A rack blanking panel is held at each end by a latch that a technician pinches from the front. Design that latch.

Datum: x runs outward along the panel, y rearward from the front of a 2 mm thick floor.

- Floor openings: foot slot x −2.6 to 2.4, 16.9 mm high; window x 8.5 to 19.5, 19 mm high, between guide walls behind; notch x 5.3 to 8.5, 5.8 mm high.
- Rail: front at y = 2, steel 1.5 to 2.5 mm thick, inner edge at x = 29.5 to 30.5. In nominal holes the panel may sit 1.3 mm aside on entry, 1.05 mm seated.
- Hold 30 N pulling the panel off the rail.
- Release at 20 N of pinch or less; snap in at 30 N or less.
- Close the window against air.
- Stay within y = −28 and y = 22.
- Fit from the front without loose parts; the same piece, turned over, serves the other end.
- Black, UL 94 V-1, 20 to 40 °C; 200,000 a year.

Holding 30 N yet yielding to a pinch calls for a hook that moves across the pull. A U-shaped loop 21.5 mm high is both grip and spring. Its strip is 1.1 mm thick, and its outer leg slides a pad joined through the window to a bolt.

The hook reaches x = 32.3, so 0.75 mm still catches in the widest opening with the panel aside. Travel is 3.4 mm, 0.6 mm more than the overlap at x = 29.5. A square catch resists the pull, a 45° wedge takes up thin rails, and a tail behind the floor stops the bolt tipping. The horn's tip starts at x = 28.1, 1.4 mm inside the nearest edge.

It is injection moulded in black V-0 ABS. The outline runs along the mould's opening, so hook, lance and grip ribs need no slides, and symmetry about mid height lets it turn over. The surface is polished because friction governs the snap-in force, which samples must confirm.

CAD program (FreeCAD, mm):

```python
"""Latch."""

import FreeCAD as App
import Part
from FreeCAD import Vector
from math import cos, radians, tan

OPENING = 450  # between the rails, at least
FINE_DRAFT = 0.5
PLAY, FIT = 0.2, 0.1  # of the latch to each side: in height, and against the pocket's floor
ROOT_R = 0.4
FLOOR = 2
LATCH_X, LATCH_H = 195.5, 16.5
STRIP, LOOP, NOSE_R = 1.1, 21.5, 3.2
LEG_ROOT = 1.6  # the fixed leg thickens toward its foot
LEG_X, LEG_ANGLE = 12.5, 15  # the finger leg aims at LEG_X on the pad
SWEEP_R, SWEEP_BACK_R = 14, 14
PAD_END, PAD, PAD_R = 24.5, 1.8, 3
FOOT_FROM, FOOT_TO, FOOT = -3.2, 6, 1.6
PRELOAD = 0.6  # the foot is drawn so far into the end of its slot; fitted, it stands that much further out and the loop presses
GRIP_R, GRIP_H, GRIP_FROM, GRIP_PITCH, GRIP_COUNT = 0.4, 13, 4, 1.5, 6
BEAD_R, BEAD_AT = 1, 11
BUFFER_AT, BUFFER_GAP, BUFFER_H = 15.5, 1, 8  # a rib that takes a hard pinch once the hook is right back
THIN = 1.1  # wall of lance, lug, shutter and buffer
TONGUE, TONGUE_ANGLE, TONGUE_LENGTH = 1.4, 10, 11
LANCE_ANGLE, BARB, BARB_GAP = 2, 0.9, 0.3  # the tongue doubles back and snaps behind the bridge, by BARB as fitted
ROCK, TOE, TOE_GAP = 12, 1.2, 1.2  # as the loop closes the foot rocks on the bridge's edge, until its toe meets the floor
SLOT_TO = 2.4
WINDOW_FROM, WINDOW_TO, WINDOW_H = 8.5, 19.5, 19
NOTCH_H = 5.8
OVERLAP, TRAVEL = 2.8, 3.4  # the overlap is that in the least opening; the square catch still holds in one of 452 with the panel pushed aside
ARM, ARM_R, NECK_R, HOOK, HEEL = 3.6, 1, 0.7, 2.3, 1.6
CORE, NECK_CORE, CROWN_CORE, WEB = 1.2, 6.5, 8, 1.6  # neck and crown are cored from both sides down to a web
TAIL, TAIL_SEAT, TAIL_ANGLE, TAIL_R = 1.2, 0.9, 19, 5.5  # snaps behind the bridge and keeps a pull from tipping the hook
CATCH, CATCH_W = 2.7, 1.2  # square face for rails to 2.6 thick; from it a 45 degree wedge takes up thinner ones
RAMP, RAMP_W, LAND = 20, 3.2, 0.6  # shallow enough to slide dry while the heel rubs on the floor
ARCH_BACK, HORN, HORN_H = 12, 1.6, NOTCH_H - 4 * PLAY  # beyond the arch the ramp runs on as a narrow horn
LEAD, LEAD_W = 35, 1  # the horn's tip steers the panel; it reaches further aside than the panel may sit on entry
NECK_X, POST_X = WINDOW_TO, OPENING / 2 - LATCH_X  # at rest the neck stops on the window's end
TIP_X, CATCH_Y = POST_X + OVERLAP, FLOOR + CATCH
HEEL_Y, BARB_Y = FLOOR + FIT, FLOOR + BARB_GAP
RAMP_END = CATCH_Y + LAND + RAMP_W / tan(radians(RAMP))
HORN_X, HOOK_BACK = TIP_X - RAMP_W - LEAD_W, RAMP_END + LEAD_W / tan(radians(LEAD))


def slope(angle):
    return tan(radians(angle))


def face_line(x, y, angle):
    """A face through x, y that leans outward by angle toward the rear: gives its point at any depth, or one offset outward of it."""
    return lambda depth, offset=0: (x + (depth - y) * slope(angle) + offset / cos(radians(angle)), depth)


def sheet(*corners):
    return Part.Face(Part.makePolygon([Vector(*corner) for corner in corners + corners[:1]]))


def plate(*corners):
    return sheet(*corners).extrude(Vector(0, 0, 1))


def blend(body, radius, *corners):
    """Rounds the upright edges nearest to the corners."""
    edges = [edge for edge in body.Edges if abs(edge.Vertexes[0].Z - edge.Vertexes[-1].Z) > 0.5]
    nearest = [
        min(edges, key=lambda edge: edge.CenterOfMass.distanceToPoint(Vector(*corner))) for corner in corners
    ]
    return body.makeFillet(radius, nearest)


def unit(step):
    return step / abs(step)


def drafted(face, height, angle):
    """Raises a face from the XY plane, its sides leaning inward by angle: corners stay sharp, rounds keep their centres."""
    # start, middle and end of each side, in order round the face
    sides = [[complex(p.x, p.y) for p in edge.discretize(3)] for edge in face.OuterWire.Edges]
    ring = [sides.pop()]
    while sides:
        last = ring[-1][2]
        side = min(sides, key=lambda s: min(abs(s[0] - last), abs(s[2] - last)))
        sides.remove(side)
        ring.append(side if abs(side[0] - last) < abs(side[2] - last) else side[::-1])
    area = sum((a.conjugate() * m + m.conjugate() * b).imag for a, m, b in ring)
    inward = 1j if area > 0 else -1j

    def section(z):
        inset = z * slope(angle) * inward
        ends = []
        for (a, m, b), (c, n, d) in zip(ring, ring[1:] + ring[:1]):
            headings = unit((b - m) ** 2 / (b - a)) + unit((n - c) ** 2 / (d - c))
            ends.append(b + 2 * inset / headings.conjugate())
        edges = []
        for i, (a, m, b) in enumerate(ring):
            start, middle, end = [
                Vector(p.real, p.imag, z) for p in (ends[i - 1], m + inset * unit(b - a), ends[i])
            ]
            straight = abs(2 * m - a - b) < 1e-4
            edges.append(Part.makeLine(start, end) if straight else Part.Arc(start, middle, end).toShape())
        return Part.Wire(edges)

    return Part.makeLoft([section(0), section(height)], True, True)


def rib(height, *corners):
    """Raises a drafted rib with flat sides from the XY plane."""
    body = drafted(sheet(*corners), height, FINE_DRAFT)
    sides = [[vertex.Point for vertex in face.OuterWire.OrderedVertexes] for face in body.Faces]
    return Part.Solid(Part.Shell([Part.Face(Part.makePolygon(side + side[:1])) for side in sides]))


def slot(length, width):
    """A face with round ends, lying along x."""
    end, r = (length - width) / 2, width / 2
    return Part.Face(Part.Wire([
        Part.makeLine(Vector(-end, -r, 0), Vector(end, -r, 0)),
        Part.Arc(Vector(end, -r, 0), Vector(end + r, 0, 0), Vector(end, r, 0)).toShape(),
        Part.makeLine(Vector(end, r, 0), Vector(-end, r, 0)),
        Part.Arc(Vector(-end, r, 0), Vector(-end - r, 0, 0), Vector(-end, -r, 0)).toShape(),
    ]))


on_leg = face_line(LEG_X, -PAD - FIT, LEG_ANGLE)
on_tongue = face_line(FOOT_FROM, FLOOR / 2, TONGUE_ANGLE)
on_lance = face_line(SLOT_TO - PRELOAD + BARB, BARB_Y, -LANCE_ANGLE)
on_tail = face_line(WINDOW_FROM - TAIL_SEAT, BARB_Y, TAIL_ANGLE)
on_ramp = face_line(TIP_X, CATCH_Y + LAND, -RAMP)

pad_y, fork_y, crown_y = -PAD - FIT, TONGUE_LENGTH - TONGUE, ARCH_BACK - ARM
neck_in, shutter_x, wedge = NECK_X - ARM, WINDOW_FROM + TRAVEL, OVERLAP - CATCH_W

# spring loop, sweeping out into the pad
nose, nose_inside = [(0, -LOOP), on_leg(-LOOP)], [on_leg(STRIP - LOOP, -STRIP), (STRIP, STRIP - LOOP)]
outline = plate((0, 0), *nose, on_leg(pad_y), (PAD_END, pad_y), (PAD_END, -FIT), on_leg(-FIT, -STRIP), *nose_inside, (LEG_ROOT, 0))
outline = blend(outline, NOSE_R, *nose)
outline = blend(outline, NOSE_R - STRIP, *nose_inside)
outline = blend(outline, SWEEP_R, on_leg(pad_y))
outline = blend(outline, SWEEP_BACK_R, on_leg(-FIT, -STRIP))
bead = Part.makeCylinder(BEAD_R, 1, Vector(*on_leg(-BEAD_AT, -STRIP - BEAD_R / 2)))
outline = outline.fuse(bead).removeSplitter()
outline = blend(outline, ROOT_R, on_leg(-BEAD_AT - BEAD_R, -STRIP), on_leg(BEAD_R - BEAD_AT, -STRIP))

# foot with its toe and lug, and the tongue that doubles back as a lance
lug_x = SLOT_TO - PRELOAD - PLAY
fork, bow = [on_tongue(fork_y, TONGUE), on_lance(fork_y, -THIN)], [on_lance(TONGUE_LENGTH), on_tongue(TONGUE_LENGTH)]
outline = outline.multiFuse([
    Part.makeBox(FOOT_TO - FOOT_FROM, FOOT, 1, Vector(FOOT_FROM, -FOOT, 0)),
    Part.makeBox(2 * TOE, THIN, 1, Vector(FOOT_FROM - TOE, -TOE_GAP - THIN, 0)),
    plate((lug_x - TONGUE, 0), (lug_x, 0), (lug_x - THIN * slope(ROCK), THIN), (lug_x - TONGUE, THIN)),
    plate((FOOT_FROM, 0), on_tongue(0, TONGUE), *fork, on_lance(BARB_Y, -THIN), on_lance(BARB_Y), *bow, on_tongue(FLOOR / 2)),
]).removeSplitter()
outline = blend(outline, TONGUE, *bow)
outline = blend(outline, ROOT_R, *fork, (0, -FOOT), (LEG_ROOT, -FOOT), on_tongue(0, TONGUE))

# bolt: along the inside from the tail's tip round shutter and neck to the heel, then over wedge, catch and ramp
root, knee = (NECK_X - NECK_R, -FIT), on_ramp(CATCH_Y + 2 * LAND, -HOOK)
throat = [(neck_in, ARCH_BACK - HOOK), (NECK_X, crown_y), on_ramp(crown_y, -HOOK), knee]
outline = outline.fuse(
    plate(on_tail(BARB_Y), on_tail(BARB_Y, TAIL), on_tail(ARCH_BACK - HOOK, TAIL), throat[0], (neck_in, PLAY + THIN), (shutter_x, PLAY + THIN),
          (shutter_x, PLAY), (neck_in, PLAY), (neck_in, pad_y), (PAD_END, pad_y), (PAD_END, -FIT), root, (NECK_X, FLOOR - NECK_R),
          *throat[1:], (POST_X - HEEL, CATCH_Y - LAND), (POST_X - HEEL, HEEL_Y), (POST_X, HEEL_Y), (POST_X, CATCH_Y - wedge),
          (POST_X + wedge, CATCH_Y), (TIP_X, CATCH_Y), on_ramp(CATCH_Y + LAND), on_ramp(ARCH_BACK), on_tail(ARCH_BACK))
).removeSplitter()
outline = blend(outline, TAIL_R, on_tail(ARCH_BACK))
outline = blend(outline, 2 * ARM_R, on_tail(ARCH_BACK - HOOK, TAIL))
outline = blend(outline, ARM_R, *throat)
outline = blend(outline, NECK_R, root)
outline = blend(outline, ROOT_R, (neck_in, PLAY + THIN), (neck_in, PLAY), (neck_in, -PAD / 2))

top = max(outline.Faces, key=lambda face: face.CenterOfMass.z)
latch = drafted(top, WINDOW_H / 2 - PLAY, FINE_DRAFT)

# horn on the back of the hook
horn = rib(HORN_H / 2, on_ramp(ARCH_BACK - THIN), on_ramp(RAMP_END), (HORN_X, HOOK_BACK), (HORN_X - HORN, HOOK_BACK),
           (HORN_X - HORN, ARCH_BACK - THIN))
latch = latch.fuse(horn)

# cores in neck and crown
neck_core = drafted(slot(NECK_CORE, CORE), WINDOW_H / 2, -FINE_DRAFT)
neck_core = neck_core.rotated(Vector(0, 0, 0), Vector(0, 0, 1), 90)
neck_core = neck_core.translated(Vector(NECK_X - ARM / 2, crown_y - NECK_CORE / 2, WEB / 2))
crown_core = drafted(slot(CROWN_CORE, CORE), WINDOW_H / 2, -FINE_DRAFT)
crown_core = crown_core.translated(Vector(NECK_X + CROWN_CORE / 2, crown_y + ARM / 2, WEB / 2))
latch = latch.cut(neck_core).cut(crown_core)

# only the bolt fills the window's height; loop, pad and foot are lower
bolt_room = Part.makeBox(TIP_X, HOOK_BACK, WINDOW_H, Vector(FOOT_TO, 2 * PLAY, LATCH_H / 2))
above = Part.makeBox(2 * TIP_X, 2 * LOOP + 1, WINDOW_H, Vector(-TIP_X, -LOOP - 0.5, LATCH_H / 2)).cut(bolt_room)
latch = latch.cut(above)

# round corner of the pad
pad_corner = Vector(PAD_END - PAD_R, -2 * PAD, LATCH_H / 2 - PAD_R)
latch = latch.cut(
    Part.makeBox(PAD_R, 2 * PAD, PAD_R, pad_corner)
    .cut(Part.makeCylinder(PAD_R, 2 * PAD, pad_corner, Vector(0, 1, 0)))
)

# grip ribs on the finger leg
grip = [
    Part.makeCone(GRIP_R, GRIP_R - GRIP_H / 2 * slope(FINE_DRAFT), GRIP_H / 2,
                  Vector(*on_leg(GRIP_FROM - LOOP + i * GRIP_PITCH)))
    for i in range(GRIP_COUNT)
]
latch = latch.multiFuse(grip)

# buffer rib inside the fixed leg
buffer_end = on_leg(-BUFFER_AT, -STRIP)[0] - BUFFER_GAP
buffer = rib(BUFFER_H / 2, (STRIP / 2, -BUFFER_AT), (buffer_end, -BUFFER_AT), (buffer_end, THIN - BUFFER_AT),
             (STRIP / 2, THIN - BUFFER_AT))
latch = latch.fuse(buffer)

result = latch.fuse(latch.mirror(Vector(0, 0, 0), Vector(0, 0, 1))).removeSplitter()
Part.show(result)
```
